- Closes the bottom of the bearing housing at the lower end of a vertical ball screw, in a router that cuts foam and wood.
- The housing's lower face is 96 x 90 mm. The bearing bore, 52 across with a 0.5 chamfer, is centred on the width and 40 from the nearer long edge.
- Four M6 threads, 14 deep, lie round the bore on a 48 mm square.
- The screw's end stops 9.8 inside the face. The bearing's outer ring must stay free to slide down as the screw warms and grows.
- It carries no working load. It keeps dust out and grease in.
- 30 a year.

Since the bearing has to float, the cap must not touch it. A flat plate without a spigot does that and leaves the screw its full 9.8 mm.

The plate is 70 mm square. It covers the bore with at least 8 mm of flat contact all round and stays 5 mm inside the housing's nearer edge. The corners are rounded to 8 mm.

It is laser-cut from 8 mm S235, drilled with four 6.6 mm holes, deburred and blackened. M6 x 20 screws then reach 12 mm into the 14 mm threads. There is no hole in the middle, because the screw ends inside and nothing has to pass.

The model, in FreeCAD:

```python
"""Tail cap."""

import FreeCAD as App
import Part
from FreeCAD import Vector

SIDES = (-1, 1)


def grid(across, along, x=0, y=0):
    return [(x + i * across / 2, y + j * along / 2) for i in SIDES for j in SIDES]


CLEAR = {3: 3.4, 4: 4.5, 5: 5.5, 6: 6.6, 8: 9, 10: 11, 12: 13.5, 16: 17.5, 24: 26}
BEARING_CAP = (70, 8)
BEARING_CAP_SCREWS = grid(48, 48)


def drill(shape, points, d, depth):
    return shape.cut([Part.makeCylinder(d / 2, depth, Vector(x, y, 0)) for x, y in points])


def rounded(width, height, radius, z0, z1, centre=(0, 0)):
    x, y = centre
    blank = Part.makeBox(width, height, z1 - z0, Vector(x - width / 2, y - height / 2, z0))
    upright = [e for e in blank.Edges if e.BoundBox.ZLength > (z1 - z0) / 2]
    return blank.makeFillet(radius, upright)


def cap_plate():
    across, thick = BEARING_CAP
    plate = rounded(across, across, 8, 0, thick)
    return drill(plate, BEARING_CAP_SCREWS, CLEAR[6], thick)


cap = cap_plate()

result = cap
Part.show(result)
```
